Around the narrow sides and top of an upright heat exchanger at about 0 °C, an insulating cover is needed that also closes the air space beneath it, in an indoor cabinet at 25 °C and 60 % humidity. The exchanger is 100 mm wide and 290 mm high, its upper corners have 10 mm radii, and its underside stands 30 mm above a steel deck, and plastic blocks 100 mm wide, between the exchanger and its feet, already close that space at front and rear; front to back it measures 101.4 mm with the foam already on its two large faces, which is also the distance between the uprights of its feet. No pipes leave through the sides or top, 35 mm is free beside it and 34 mm above, and production is 1,000 a year.

Three sides and a sealed space below can be covered by one strip, laid over the exchanger like an upturned U. I cut it from 10 mm closed-cell rubber foam with a steel-rule die and glue it on, so there is no seam at the top corners.

The thickness keeps the surface at about 17.2 °C, by 25 − 25 × 0.125 / 0.403, against a dew point of 16.7 °C. The margin is small, so joints must be tight.

The strip is 101.4 mm wide. It covers the edges of the foam on both large faces and still fits between the feet. It bends round the upper corners at 10 mm inside radius, the same as the metal, and leaves no air pocket there.

Both legs run 30 mm past the exchanger, down to the deck. Without that, room air would reach the cold underside. The flat length is about 747 mm: two legs of 310, 80 across the top and 47 in the bends.

The model, in FreeCAD:

```python
"""Exchanger wrap. The origin is the middle of the exchanger, and Y points up."""

import FreeCAD as App
import Part
from FreeCAD import Vector

SHELF_Z = 480
LEAF, LEAF_R, LEAF_T, GAP_T, DIVIDER_T, COVER_T, CHANNELS = (100, 290), 10, 1.2, 1.5, 3, 8, 12
HALF = CHANNELS * (GAP_T + LEAF_T) - LEAF_T
STACK = 2 * COVER_T + 2 * HALF + DIVIDER_T
HX_Z = 655
FOAM = 10


def block(x, top, radius):
    """Block from the bottom up to top, x to each side, with its two top corners rounded."""
    depth = STACK / 2 + FOAM
    box = Part.makeBox(2 * x, top - bottom, 2 * depth, Vector(-x, bottom, -depth))
    corners = [
        e
        for e in box.Edges
        if all(abs(v.Y - top) < 1e-6 for v in e.Vertexes)
        and abs(e.Vertexes[0].Z - e.Vertexes[1].Z) > 1e-6
    ]
    return box.makeFillet(radius, corners)


x, top, bottom = LEAF[0] / 2, LEAF[1] / 2, SHELF_Z - HX_Z

result = block(x + FOAM, top + FOAM, LEAF_R + FOAM).cut(block(x, top, LEAF_R))
Part.show(result)
```
